This frame holds the main filter of a pool cleaner: a limp stainless mesh, 0.3 mm thick, that covers the debris chamber. Water passes upward through it. When it clogs, the pump pulls it up with 6 kPa.

Heights are from the top of the chamber's wall. The chamber is 234 × 411 mm inside, with its corners cut off by 36 mm, and the frame rests on that wall. The cover presses down at height 2.5 mm, with a rib that runs 1 to 2.8 mm outside the chamber's outline. Eight props in the cover end at height 14.8 mm. From the middle they stand at (±64, 0), (0, ±64) and (±42, ±140) mm. Four narrow wells in the cover come down to height 4 mm, at x = ±17 to ±25 and y = ±144 to ±202 mm.

The owner lifts the frame out, rinses it in chlorinated water and puts it back after each run. 30,000 a year.

Over roughly 0.09 m², 6 kPa makes some 540 N. The mesh can't carry that, so it needs a grid behind it, on the upper side, where the suction presses it on.

I mould the frame in PP round the mesh. PP takes chlorine and rinsing, and embedding the mesh in the rim leaves no gap for sand. The grid has three ribs lengthwise and five across, 2.2 mm wide at the mesh and 12 mm deep. They pass under all eight props and beside the four wells. Their tops end at 14.5 mm, 0.3 mm below the props, so the cover closes on the rim first and the ribs reach the props only when the filter is loaded.

The rim is a 2.5 mm flange that fills the height between the wall and the cover's rib. A lip reaches 4 mm down into the chamber and centres the frame. A curb round the outside rises to 6.5 mm and stiffens the long sides.

CAD program (CadQuery, mm):

```python
"""Filter frame. z = 0 is the mesh's underside, 2.2 mm above the top of the chamber's wall."""

import math
import cadquery as cq

WALL = 2.5
RIM_Z, CHAMBER = 82, (116.5, 205, 36)
MESH_T, GRID_X, GRID_Y, GRID_H = 0.3, (-64, 0, 64), (-140, -64, 0, 64, 140), 12  # the filter's ribs stand downstream of its mesh
MESH_Z = RIM_Z + WALL - MESH_T


def slope(degrees):
    return math.tan(math.radians(degrees))


def ring(points, r):
    """A closed outline through points, with round corners."""
    wire = cq.Wire.makePolygon([cq.Vector(*p) for p in points], close=True)
    return wire.fillet2D(r, wire.Vertices())


def chamber(out, z0, z1, draft):
    """A prism on the debris chamber's outline, out further outside at z0, that narrows toward z1."""
    def rim(z, e):
        x, y, c = CHAMBER[0] + e, CHAMBER[1] + e, CHAMBER[2] + 0.6 * e
        return ring([(x, c - y, z), (x, y - c, z), (x - c, y, z), (c - x, y, z), (-x, y - c, z), (-x, c - y, z), (c - x, -y, z), (x - c, -y, z)], 14 + e)
    return cq.Workplane(obj=cq.Solid.makeLoft([rim(z0, out), rim(z1, out - abs(z1 - z0) * slope(draft))], True))


def make_filter_frame():
    # its rim embeds the mesh, which lies at z = 0, and suction presses the mesh onto the ribs
    rim = RIM_Z - MESH_Z
    x, y = CHAMBER[:2]
    ribs = cq.Workplane("XY", origin=(0, 0, MESH_T))
    return (
        chamber(6, rim, rim + 6.5, 1)
        .cut(chamber(4, MESH_T, rim + 7, -1))
        .union(chamber(0.2, rim + 1, rim - 4, 1))
        .union(chamber(0.8, 0, MESH_T + 1.1, 3))
        .cut(chamber(-2, rim, rim - 5, -1))
        .cut(chamber(-6, rim - 1, 4, 0))
        .union(ribs.pushPoints([(0, at) for at in GRID_Y]).rect(2 * x, 2.2).extrude(GRID_H, taper=1))
        .union(ribs.pushPoints([(at, 0) for at in GRID_X]).rect(2.2, 2 * y).extrude(GRID_H, taper=1))
        .cut(make_filter_mesh())
    )


def make_filter_mesh():
    return chamber(-0.5, 0, MESH_T, 0)


result = make_filter_frame()
```
